On the operator's right, a gap remains between a withdrawable breaker's housing, whose side lies 299 off centre, and the edge of the truck's way in the cabinet, 325 off centre; an earthed screen must close it, 3,000 a year. Two M6 screws hold it to the housing's side, one 302 above the other and both 26.5 behind the front face of a flat shield that stands above the housing; two more M6 screws join it to that front face, 308 off centre and 392.5 and 506.5 above the lower side screw. The gap is to be closed from 30 below the lower side screw to 520 above it, and the screen carries no load but must keep its shape when the truck is pushed in and out indoors.

With no load to carry, thin sheet will do: 2 mm DC01, which folds cleanly and takes powder coating well. It is laser-cut and folded four times, so it needs no press tool.

A narrow web crosses the gap, with its rear face in the plane of the shield's front, so the shield's two screws pull the sheets flat together. On the inside a foot is folded rearward against the housing and takes the two side screws. On the outside a flange 52 deep runs forward, 322 off centre. It leaves 3 to the edge of the way, enough to pass without rubbing, and it stiffens a strip that is over half a metre tall and would otherwise flap. The top is folded forward as well and ends in an upturned edge.

All four holes are 6.6, which leaves some play for lining up. The screws' seats are masked before coating, so that bare metal earths the wing.

The part in FreeCAD (millimetres):

```python
"""Right wing. It closes the gap to the cabinet's wall; the rear face of its web lies on x = 0.
x runs rearward, y = 0 is the breaker's centre, and the lower side screw lies at z = 117.5."""

import FreeCAD as App
import Part
from FreeCAD import Vector
from math import acos, sin, tan

X, Y, Z = Vector(1, 0, 0), Vector(0, 1, 0), Vector(0, 0, 1)
SIDES = (-1, 1)
CLEAR = {3: 3.4, 4: 4.5, 5: 5.5, 6: 6.6, 8: 9, 10: 11, 12: 13, 16: 17}
HALF_W = 299
SKIN, WING_X, WING_Y, WING_FRONT, WING_IN = 2, 44, 322, -8, 297
WING_ZS, WING_FOOT_ZS, WING_FOOT_X, WING_TAB = (86, 637), (58, 486), 82.5, (-16, 651)
WING_BOLTS = [(70.5, 117.5), (70.5, 419.5)]
SHIELD_ZS = (497, 644)
SHIELD_BOLTS = [(s * 308, z) for s in SIDES for z in (510, 624)]


def outline(*corners):
    """A closed outline through corners (u, v), or (u, v, radius) where one is rounded."""
    points, runs = [Vector(c[0], c[1], 0) for c in corners], []
    for k, c in enumerate(corners):
        p = points[k]
        if len(c) < 3:
            runs.append((p,))
            continue
        back, on = (points[k - 1] - p).normalize(), (points[(k + 1) % len(points)] - p).normalize()
        half = acos(back.dot(on)) / 2
        leg, rise = c[2] / tan(half), c[2] / sin(half) - c[2]
        runs.append((p + back * leg, p + (back + on).normalize() * rise, p + on * leg))
    edges = []
    for run, following in zip(runs, runs[1:] + runs[:1]):
        if len(run) == 3:
            edges.append(Part.Arc(*run).toShape())
        edges.append(Part.LineSegment(run[-1], following[0]).toShape())
    return Part.Face(Part.Wire(edges))


def folded(t, *path):
    """The section of sheet t thick whose middle runs along path; the inside radius is t."""
    points = [Vector(u, v, 0) for u, v in path]
    normals = [Z.cross(b - a).normalize() for a, b in zip(points, points[1:])]
    faces = []
    for s in SIDES:
        start, end = points[0] + normals[0] * (s * t / 2), points[-1] + normals[-1] * (s * t / 2)
        face = [(start.x, start.y)]
        for p, a, b in zip(points[1:], normals, normals[1:]):
            mitre = p + (a + b) * (s * t / 2 / (1 + a.dot(b)))
            face.append((mitre.x, mitre.y, t if s * a.cross(b).z > 0 else 2 * t))
        faces.append([*face, (end.x, end.y)])
    return outline(*faces[0], *faces[1][::-1])


def at_x(x):
    """A sketch plane for (y, z); it faces +x."""
    return App.Placement(X * x, App.Rotation(Vector(1, 1, 1), 120))


def at_y(y):
    """A sketch plane for (x, z); it faces -y."""
    return App.Placement(Y * y, App.Rotation(X, 90))


def at_z(z):
    return App.Placement(Z * z, App.Rotation())


def extrude(place, face, height):
    """The face drawn on the sketch plane place and raised by height along its normal."""
    solid = face.extrude(Z * height)
    solid.Placement = place
    return solid


m, bend = SKIN / 2, 2 * SKIN
(low, high), (foot_low, foot_high), foot = WING_ZS, WING_FOOT_ZS, WING_FOOT_X - WING_X
outer, inner, top = bend - WING_Y, -HALF_W - bend, high + bend

web = extrude(at_x(-SKIN), outline((outer, low), (outer + 3, low), (outer + 3, foot_low + 8), (inner - 3, foot_low), (inner, foot_low), (inner, SHIELD_ZS[0]),
                                   (-WING_IN, SHIELD_ZS[0]), (-WING_IN, high), (outer, high)), SKIN)
side = extrude(at_z(low), folded(SKIN, (WING_FRONT - WING_X, m - WING_Y), (-m, m - WING_Y), (-m, outer + 1)), high - low)

flange = extrude(at_z(foot_low), folded(SKIN, (-m, inner - 1), (-m, -HALF_W - m), (foot, -HALF_W - m)), foot_high - foot_low)
flange = flange.makeChamfer(17, [e for e in flange.Edges if e.CenterOfMass.x > foot - 0.01 and e.Length < SKIN + 0.01])

tab = extrude(at_y(-WING_IN), folded(SKIN, (-m, high - 1), (-m, top), (WING_TAB[0] - WING_X + m, top), (WING_TAB[0] - WING_X + m, WING_TAB[1])), -WING_IN - outer)
tab = tab.makeFillet(6, [e for e in tab.Edges if e.CenterOfMass.z > WING_TAB[1] - 0.01 and e.Length < SKIN + 0.01])

wing = web.multiFuse([side, flange, tab]).removeSplitter()

holes = [Part.makeCylinder(CLEAR[6] / 2, SKIN, Vector(-SKIN, y, z), X) for y, z in SHIELD_BOLTS[:2]]
holes += [Part.makeCylinder(CLEAR[6] / 2, SKIN, Vector(x - WING_X, -HALF_W - SKIN, z), Y) for x, z in WING_BOLTS]
for hole in holes:
    wing = wing.cut(hole)

result = wing
Part.show(result)
```
